- Carries the magnetic flux through a two-pole motor's rotor, and holds the conductors that are cast into it.
- Shaft: seat 38.04 in diameter and 140 long, against a shoulder at one end. No key.
- Stator: bore 95, 140 long, with 24 slots 15° apart. The air gap should be 0.35 to 0.5.
- Cast aluminium fills whatever slots the core has and joins them with a ring at each end, between radii 22 and 46.6.
- Flux: 9.8 mWb across the diameter, shared with the shaft.
- Torque up to 55 Nm; speed up to 3,000 rpm.
- The stator's sheets leave a round blank in their middle that is free to use.
- 30,000 cores a year.

Using the blank from the stator's middle costs no extra steel, so the core is stamped from the same 0.5 mm sheet and interlocked. It is ground after casting to 94.1 mm, which leaves a gap of 0.45 mm.

Twenty drop-shaped slots take the aluminium. They are closed, with 0.95 mm of steel outside them, so the melt can't run out at the rim. Twenty bars against 24 stator slots avoids the locking at start that equal numbers bring. The slots twist by 15° over the length, one stator slot, which evens out the pull of the teeth.

Inside the slots a disc 64.2 mm across remains, shaft included. It carries 9.8 mWb over 64.2 x 140 mm, or 1.1 T. The bore is 38.00 mm, 0.04 under the shaft, and goes on hot.

The model, in CadQuery:

```python
"""Rotor core."""

import cadquery as cq

CORE_SEAT_D = 38
CORE_L = 140
BORE_R = 47.5
AIR_GAP = 0.45
BARS = 20
SKEW = 15


def rotor_bars():
    """Drop-shaped bars, skewed by one stator slot."""
    bar = (
        cq.Workplane("XY", origin=(0, 0, -CORE_L / 2))
        .moveTo(43, -3)
        .threePointArc((46.1, 0), (43, 3))
        .lineTo(33.5, 1.6)
        .threePointArc((32.1, 0), (33.5, -1.6))
        .close()
        .twistExtrude(CORE_L, SKEW)
    )
    return [bar.rotate((0, 0, 0), (0, 0, 1), k * 360 / BARS) for k in range(BARS)]


core = (
    cq.Workplane("XY")
    .circle(BORE_R - AIR_GAP)
    .circle(CORE_SEAT_D / 2)
    .extrude(CORE_L / 2, both=True)
)
for bar in rotor_bars():
    core = core.cut(bar)

result = core
```
